A gripper's two jaws are moved by one pinion between two racks, one for each jaw. Design the rack.

The origin is the pinion's axis, with x along the jaw's outward travel. The pinion has module 1.5, 20 teeth, 20° pressure angle and a 10 mm face. Its teeth are cut 0.1 thin for backlash. With the jaw shut, its two M4 screws are at x = 66 and 92, 22.5 to the side of the axis, and enter square to the plane of the gears. The jaw opens 20 mm toward +x. Its upright wall is at x = 107. A guard leaves a way from 12.5 to 28.5 beside the axis, and the opposite jaw comes to x = −47. Fingers can reach in here, so parts that close on each other must stay 25 apart (ISO 13854).

Tooth force is 150 N, at most 300. Coolant mist, light grease. We build 200 a year.

The rack is a sawn bar of C45, 133 × 14 × 10, with teeth cut in one edge. The 10 matches the pinion's face. At 300 N the tooth root sees about 300 / (10 × 1.5 × 0.4) = 50 MPa, so C45 needs no hardening for strength; blackening and grease guard it.

Ten tooth gaps run from x = −28 to +14 with the jaw shut. As the jaw opens 20, the mesh moves along the rack from 0 to −20. Each end therefore has at least 8 mm of teeth in hand, and the rest of the bar stays plain and stiff.

The bar spans x = −33 to 100, clear of the opposite jaw and of its own jaw's wall. But its toothed end shuts to 47 − 33 = 14 from the opposite jaw, 11 short of the 25 that a finger needs. A bar 11 shorter would still drive the jaw, but its end would open to −22 + 20 = −2 and bare the turning pinion, whose teeth reach into the guard's way as far as √(16.5² − 12.5²) = 10.8 to each side of the axis. This bar's end opens only to −33 + 20 = −13, and keeps them covered.

So the rack keeps its length, and the jaw's designer is asked to cut both jaws back there by 11, from 47 to 58 from the axis. That leaves 58 − 33 = 25, and the gripper must not be built without it. The rack's first screw, at 66, is then still 8 from the jaw's edge. Across, it reaches from 13.5 to 27.5, which leaves 1 on both sides in the guard's way. Two M4 threads go right through, 5 from the back edge, and so lie well away from the teeth.

The part in CadQuery (millimetres):

```python
"""Rack."""

import math
import cadquery as cq

MODULE = 1.5
PINION_TEETH = 20
GEAR_W = 10
PITCH_R = MODULE * PINION_TEETH / 2
RACK, RACK_START, RACK_TEETH, RACK_SCREWS = (133, 14), -33, 10, (66, 92)  # long enough to cover the pinion when the jaw is open

RACK_SCREW_Y = PITCH_R - MODULE + RACK[1] - 5
RACK_GAPS = [math.pi * MODULE * (k - 6) for k in range(RACK_TEETH)]
RACK_HOLES = [(x, RACK_SCREW_Y) for x in RACK_SCREWS]
RACK_THREAD = 4


def make_rack():
    lean, half = math.tan(math.radians(20)), math.pi * MODULE / 4
    gap = (
        cq.Workplane("XY")
        .polyline([(s * (half - y * lean), y) for s, y in ((-1, -MODULE), (1, -MODULE), (1, 1.25 * MODULE), (-1, 1.25 * MODULE))])
        .close()
        .extrude(GEAR_W)
        .val()
    )
    gaps = cq.Workplane("XY").pushPoints([(x, PITCH_R) for x in RACK_GAPS]).eachpoint(lambda loc: gap.moved(loc))
    holes = cq.Workplane("XY").pushPoints(RACK_HOLES).circle(RACK_THREAD / 2).extrude(GEAR_W)
    return (
        cq.Workplane("XY", origin=(RACK_START, PITCH_R - MODULE, 0))
        .box(*RACK, GEAR_W, centered=False)
        .cut(gaps)
        .cut(holes)
    )


result = make_rack()
```
